Users of a pen plotter change pens by hand, and this holder must grip any pen from 8 to 14 mm thick, upright and without tools, while they push it in with 30 N. It mounts on the front of a 2 mm plate, 46 mm wide, by two M3 screws 14 mm apart about the plate's middle and 7 mm above its lower edge; the pen's axis should stand 12 to 20 mm in front of the plate. A bought knob screw, M4 x 25 with a 15 mm head, works from the side away from the user. The holder rides on a light lifting slide, and 2,000 a year are needed.

Three threads and a bore in a small block that is handled daily suggest metal. A mould would also have to be paid for before the first sale. I mill it from 6061-T6 flat bar in two set-ups with a rotary axis; at 34 x 27 x 14 mm it weighs under 30 g.

The bore is 15 mm, which passes the thickest pen, and its axis lies 16 mm from the plate. The knob screw presses the pen against the opposite wall. A thin pen touches that wall on one line only, which I accept for a bore that suits every pen.

The bore sits off centre. This leaves 5.5 mm of wall on the plain side and 13.5 mm on the screw's side, where 7 mm is threaded M4 behind a clear hole.

The mounting threads are 7 mm deep; one core hole runs out into the bore. The front edges are rounded to 8 mm for the fingers, and the block is anodised black.

CAD program (CadQuery, mm):

```python
"""Pen clamp. The face at x = 0 lies on the pen plate, whose middle is at y = 0."""

import cadquery as cq

THREAD_PITCH = {2: 0.4, 3: 0.5, 4: 0.7, 5: 0.8}
CLEAR = {3: 3.4, 4: 4.5, 5: 5.5}
EDGE_BREAK = 0.3
PEN_PLATE_W = 46
CLAMP_W, CLAMP_OUT, CLAMP_H, CLAMP_R, CLAMP_HEEL, CLAMP_BORE, CLAMP_CENTRE = 34, 27, 14, 8, 0.5, 15, 16  # takes pens of 8 to 14
CLAMP_Y, BORE_Y = (CLAMP_W - PEN_PLATE_W) / 2, -10  # the clamp is flush with the plate's near edge, and its bore lies toward that side
CLAMP_SCREWS, CLAMP_TAP, THUMB_TAP = 14, 7, 7

far = CLAMP_Y + CLAMP_W / 2
clamp = (
    cq.Workplane("XY", origin=(0, CLAMP_Y, 0))
    .box(CLAMP_OUT, CLAMP_W, CLAMP_H, centered=(False, True, False))
    .edges("|Z and >X").fillet(CLAMP_R)
    .edges("|Z and <X").fillet(CLAMP_HEEL)
    .moveTo(CLAMP_CENTRE, BORE_Y - CLAMP_Y).circle(CLAMP_BORE / 2).cutBlind(CLAMP_H)
    .faces("<Z or >Z").edges().chamfer(EDGE_BREAK)
)
clamp = (  # M4 for the thumb screw, behind a clear hole
    clamp.copyWorkplane(cq.Workplane("ZX", origin=(CLAMP_CENTRE, far, CLAMP_H / 2)))
    .pushPoints([(0, 0)])
    .cboreHole(4, CLEAR[4], far - BORE_Y - CLAMP_BORE / 2 - THUMB_TAP, far - BORE_Y)
)
for y, depth in ((-CLAMP_SCREWS / 2, CLAMP_CENTRE), (CLAMP_SCREWS / 2, CLAMP_TAP + 3 * THREAD_PITCH[3])):  # M3; the first runs out in the bore
    clamp = (
        clamp.copyWorkplane(cq.Workplane("ZY", origin=(0, y, CLAMP_H / 2)))
        .pushPoints([(0, 0)])
        .cboreHole(3 - THREAD_PITCH[3], 3, CLAMP_TAP, depth)
    )

result = clamp
```
